Behind the rider's shoulders, a mobility robot has a thin plastic shell that needs backing from the seat frame. The frame offers a 19 mm square cross bar with M5 threads in its rear face, 54 mm either side of the centre. Take that face, at the bar's mid-height, as datum. The shell's rear surface starts 40 mm above it and 2.5 mm behind it. The surface leans back 12 degrees and is curved about its leaning axis at 423 mm radius, hollow toward the rider. When the rider leans back, allow 150 N rearward on the brace, centred 86 mm up. Five a year. The shell must show no screws.

The shell's back is both curved and leaning, so the brace needs a face that fits it closely enough to glue. Printing in nylon gives that curve without a tool, and bonding keeps the visible side free of screws.

The brace is 132 mm wide, enough to reach past both threads. Its bonding face follows the shell with a 0.18 mm glue gap, up to 132 mm above the bar's mid-height. Behind that face it is about 10 mm thick in the middle and 15 mm at the sides.

The foot is a flat flange, 10 mm thick, against the bar's rear face. At its top the rider's lean gives 150 × 60 = 9,000 Nmm, or about 4 MPa. The two M5 screws are the tighter spot. The brace pries about the bar's lower edge, which puts roughly 0.75 kN on each screw and about 23 MPa under its head.

The part in CadQuery (millimetres):

```python
"""Hump brace. Bonded to the back of the shell, it takes the rider's lean into the seat frame.

x runs rearward and z up. The datum, the bar's rear face at mid-height, lies at x = 214.525, z = 822, and the centre at y = 0.
"""

import cadquery as cq

CLEAR = {3: 3.4, 4: 4.5, 5: 5.5, 6: 6.6, 8: 9, 10: 11}
CHAIN_Y = -86
CHAIN_EARS = 64
BAR = 19.05
HUMP_BAR, INNER_BAR_W = (205, 822), (-CHAIN_Y - CHAIN_EARS / 2, -CHAIN_Y + CHAIN_EARS / 2)
RECLINE = 12
WALL = 3
GLUE_LINE = 0.18
SHOULDER = 862
SCOOP_X = 214
SCOOP_R = 420


def pair(dx, about=(0, 0)):
    return [(about[0] - dx / 2, about[1]), (about[0] + dx / 2, about[1])]


def scoop(inset):
    """The hollow for the rider's shoulders."""
    return (
        cq.Workplane(cq.Plane((-SCOOP_R, 0, -350), (-1, 0, 0), (0, 0, 1)))
        .circle(SCOOP_R + inset)
        .extrude(700)
        .rotate((0, 0, 0), (0, 1, 0), RECLINE)
        .translate((SCOOP_X, 0, SHOULDER))
    )


x, z = HUMP_BAR[0] + BAR / 2, HUMP_BAR[1] - 10
side = [(x, z), (x + 10, z), (x + 10, SHOULDER - 14), (x + 32, SHOULDER + 92), (x - 10, SHOULDER + 92), (x - 10, SHOULDER), (x, SHOULDER - 14)]

result = (
    cq.Workplane("XZ")
    .polyline(side)
    .close()
    .extrude(INNER_BAR_W[0] + 12, both=True)
    .cut(scoop(WALL + GLUE_LINE))
    .copyWorkplane(cq.Workplane("YZ", origin=(x + 10, 0, 0)))
    .pushPoints(pair(2 * INNER_BAR_W[0], (0, HUMP_BAR[1])))
    .hole(CLEAR[5], 10)
)
```
